Each brush motor lies in a closed channel, and its own fan must draw fresh air from one end and blow it out at the other. This part stops warm air from running back round the motor.

- Motor: the fan-end face is 64 mm across, with grille slots out to a radius of 28.3 mm. The outlets begin 11 mm behind that face.
- Front channel: walls 39 mm and 36 mm from the motor's axis.
- Rear channel: walls 40 mm and 36 mm from it, on opposite hands to the front one.
- Both: floor 37.6 mm below the axis, lid 36.4 mm above.
- The lid is lowered on last; when its belt is tensioned, the motor can shift in its slots from the place given above, by up to 2 mm up or down and 0.3 mm sideways.
- Warm, damp air; no load but the fan's pressure.
- 600 a year, one pattern for both places.

Sheet metal would need a seal on four sides and would jam when the motor is shifted. Soft foam seals by itself, so the baffle is die-cut from 6 mm self-adhesive silicone foam and stuck to the motor's end face.

It measures 78 × 79 mm, set off centre about the hole: 41 and 37 mm to the walls, 40 mm down and 39 mm up. In the front channel that squeezes every edge by 1 to 2.6 mm. The rear channel takes the mirrored piece, cut by the same die with the sheet turned over; there both sides are squeezed by 1 mm.

The baffle must seal over the motor's whole travel. With the motor at the top of its slots the lower edge keeps a squeeze of 40 − 37.6 − 2 = 0.4 mm, with the motor at the bottom the upper edge keeps 39 − 36.4 − 2 = 0.6 mm, and a shift sideways leaves at least 1 − 0.3 = 0.7 mm at the walls. The edge that the motor moves toward gives by up to 4.6 mm, and the soft foam bows there. An outline of 76.5 × 75 mm, 38 mm down and 37 mm up, would stand 1.6 mm off the floor or 1.4 mm below the lid, and its 40 mm side would have no squeeze in the rear channel.

The 58 mm hole clears the grille slots and leaves a ring 3 mm wide on the motor's face for the adhesive. The foam lies wholly beyond that face, so the outlets stay open.

The model, in OpenSCAD:

```openscad
// Motor baffle. Stuck to a motor's cowl, it shuts the channel round it: the fan draws fresh air through the hole, and drives it along the motor and out at the channel's other end. Drawn for the front channel, with y up and the motor's face at z = 0.

$fn = 96;

baffle_y = [-41, 37];  // about a motor's axis; the edges stay squeezed as it shifts in its slots
baffle_z = [-40, 39];
baffle_hole = 58;
baffle_t = 6;

module oblong(x0, x1, y0, y1, r = 0) {
    offset(r = r)
        translate([x0 + r, y0 + r])
            square([x1 - x0 - 2 * r, y1 - y0 - 2 * r]);
}

linear_extrude(baffle_t)
    difference() {
        oblong(baffle_y[0], baffle_y[1], baffle_z[0], baffle_z[1], 3);
        circle(d = baffle_hole);
    }
```
